- Fixed post on a swinging arm, round which 8 mm magnetic tape slides.
- Two per tape drive, 100,000 a year.
- Heights count from the arm's top face. The arm is 1 mm steel with a 1.7 mm hole, countersunk to 2.5 mm underneath.
- The tape's middle runs at 9.65 mm. The post must keep the tape from wandering up or down by more than 0.2 mm.
- A cartridge passes overhead at 15.2 mm.
- Tape tension is up to 0.15 N, so the post sees at most 0.3 N.
- The tape's face must not be scratched, and the post must not rust in office air.

Tape wears on roughness and rust, so the post is stainless 304. It is turned from annealed 3 mm bar, then ground and polished where the tape runs. Heading would have to squeeze the tail down to a third of the body's section, and 304 hardens so much at that that the tail could no longer be upset safely.

The tape lies in a groove 8.3 mm high and 2.6 mm in diameter, which gives 0.15 mm of play above and below. The 3 mm ends form its flanges. A step of 0.2 mm is plenty for tape that is far thinner than that.

The post ends at 14.4 mm, 0.8 mm under the passing cartridge.

Its 3 mm foot stands on the arm as a shoulder and sets it square. A 1.7 mm tail goes through the hole and is upset into the countersink, so the underside stays flush. At the tail, 0.3 x 9.65/0.48 = 6 MPa, so strength decides nothing here.

The part in CadQuery (millimetres):

```python
"""Guide post."""

import cadquery as cq

SHEET = 1
BASE = 0.6
UNDER = BASE + 6
DECK = UNDER + SHEET
STAKE_HOLE = 1.7
STAKE_CONE = 2.5
STAKE_DEPTH = 0.4
PIN = 3
HEAD_H = 0.6
TAPE_Z = (14.3, 22.4)
ARM_Z = DECK + 0.1


def stake_tail(t):
    """The upset end of a pin in sheet of thickness t, below the shoulder at z = 0."""
    return [(0, -t), (STAKE_CONE / 2, -t), (STAKE_HOLE / 2, STAKE_DEPTH - t), (STAKE_HOLE / 2, 0)]


def post(foot):
    """A tape guide that stands at this height; the tape runs in its groove."""
    low, high = TAPE_Z[0] - 0.1 - foot, TAPE_Z[1] + 0.1 - foot
    return [(PIN / 2, 0), (PIN / 2, low), (1.3, low), (1.3, high), (PIN / 2, high), (PIN / 2, high + HEAD_H), (0, high + HEAD_H)]


POST = post(ARM_Z + SHEET)
profile = stake_tail(SHEET) + POST

result = cq.Workplane("XZ").polyline(profile).close().revolve(360, (0, 0, 0), (0, 1, 0))
```
